Platform under a drone for its water lance, valve and hanging hose. Origin: midway between the support tubes; y runs aft.

- Supports: two 15.9 mm tubes along y, at x = ±105 mm. Clamps under them, at y = -176 and 86 mm, have M4 threads 12.5 mm either side of each tube.
- Lance holder, on top: feet with 4.5 mm holes at x = ±31 mm, y = -122, -81, -40 and 1 mm.
- Valve, on top: its inlet fitting, 22 mm over corners, passes down at y = 120 mm. M4 threads in its underside at y = 100 and 88 mm.
- Hose eye, below: M6 stud at the origin, loaded with 12 kg.
- Constantly wet.
- 200 a year.

Everything bolts to one level, so a flat plate is enough: 4.76 mm 6061-T6, laser cut, then drilled, tapped and anodised.

Its outline follows the load. A spine 84 mm wide carries the lance holder and the hose eye. Two cross arms, 40 mm wide, take it to the tubes. The hose bends the spine between the arms: 118 N x 176 x 86/262 = 6.8 N m. Across the eye's hole and the nearest threads 69 mm of width remain, which gives 26 MPa.

The thickness also gives the lance holder's M4 screws nearly seven turns, so eight loose nuts are saved. A tongue at the rear carries the valve, with a 23 mm hole for its inlet fitting. Corners are rounded with 20 mm where arms and spine meet, and with 12 mm at the tongue. A slot of 102 x 18 mm runs along the spine.

CAD program (FreeCAD, mm):

```python
"""Tray."""

import FreeCAD as App
import Part
from FreeCAD import Vector

SIDES = (-1, 1)
CLEAR = {3: 3.4, 4: 4.5, 5: 5.5, 6: 6.6, 8: 9}
PLATE = 4.76

TRAY_TUBE_X = 105
TUBE_SADDLE_PITCH = 12.5
TRAY_HALF = 124
TRAY_SPINE = 42
TRAY_ARMS = (-176, 86)
TRAY_ARM_W = 40
TRAY_SADDLES = [Vector(sx * TRAY_TUBE_X, y, 0) for y in TRAY_ARMS for sx in SIDES]
CHEEK_OUT = 19
ANGLE_HOLE = 12
ANGLES_Y = (-122, -81, -40, 1)
VALVE_Y = 120
VALVE_SCREWS = (20, 32)
INLET_WAY = 23
EYE_Y = 0


def plate(width, length, y):
    """A plate centred on x = 0 and on the given y."""
    return Part.makeBox(width, length, PLATE, Vector(-width / 2, y - length / 2, 0))


def hole(x, y, d):
    """A cutter for a hole through the plate."""
    return Part.makeCylinder(d / 2, PLATE + 2, Vector(x, y, -1))


def slot(length, width, y):
    """A cutter for a round-ended slot along y."""
    r = width / 2
    low = y - length / 2 + r
    high = y + length / 2 - r
    wire = Part.Wire([
        Part.LineSegment(Vector(r, low, -1), Vector(r, high, -1)).toShape(),
        Part.Arc(Vector(r, high, -1), Vector(0, high + r, -1), Vector(-r, high, -1)).toShape(),
        Part.LineSegment(Vector(-r, high, -1), Vector(-r, low, -1)).toShape(),
        Part.Arc(Vector(-r, low, -1), Vector(0, low - r, -1), Vector(r, low, -1)).toShape(),
    ])
    return Part.Face(wire).extrude(Vector(0, 0, PLATE + 2))


def corners(shape, wanted):
    """The upright edges whose middle is wanted."""
    return [e for e in shape.Edges
            if abs(e.CenterOfMass.z - PLATE / 2) < 1e-3 and wanted(e.CenterOfMass)]


TRAY_HOLES = [Vector(s * (CHEEK_OUT + ANGLE_HOLE), y, 0) for s in SIDES for y in ANGLES_Y]
TRAY_SCREWS = [p + Vector(s * TUBE_SADDLE_PITCH, 0, 0) for p in TRAY_SADDLES for s in SIDES]

arms = [plate(2 * TRAY_HALF, TRAY_ARM_W, y) for y in TRAY_ARMS]
spine = plate(2 * TRAY_SPINE, TRAY_ARMS[1] - TRAY_ARMS[0], sum(TRAY_ARMS) / 2)
tongue = plate(48, 44, VALVE_Y)  # the valve's tongue
tray = spine.multiFuse(arms + [tongue]).removeSplitter()

tray = tray.makeFillet(12, corners(tray, lambda c: abs(c.x) < TRAY_HALF - 1 and c.y > TRAY_ARMS[1]))
tray = tray.makeFillet(20, corners(tray, lambda c: abs(c.x) < TRAY_HALF - 1 and c.y < TRAY_ARMS[1]))
tray = tray.makeFillet(5, corners(tray, lambda c: abs(c.x) > TRAY_HALF - 1))

cutters = [hole(p.x, p.y, CLEAR[4]) for p in TRAY_SCREWS]
cutters += [hole(0, VALVE_Y - y, CLEAR[4]) for y in VALVE_SCREWS]
cutters.append(hole(0, VALVE_Y, INLET_WAY))
cutters.append(hole(0, EYE_Y, CLEAR[6]))
cutters.append(slot(102, 18, -94))
cutters += [hole(p.x, p.y, 4) for p in TRAY_HOLES]

result = tray.cut(cutters)
Part.show(result)
```
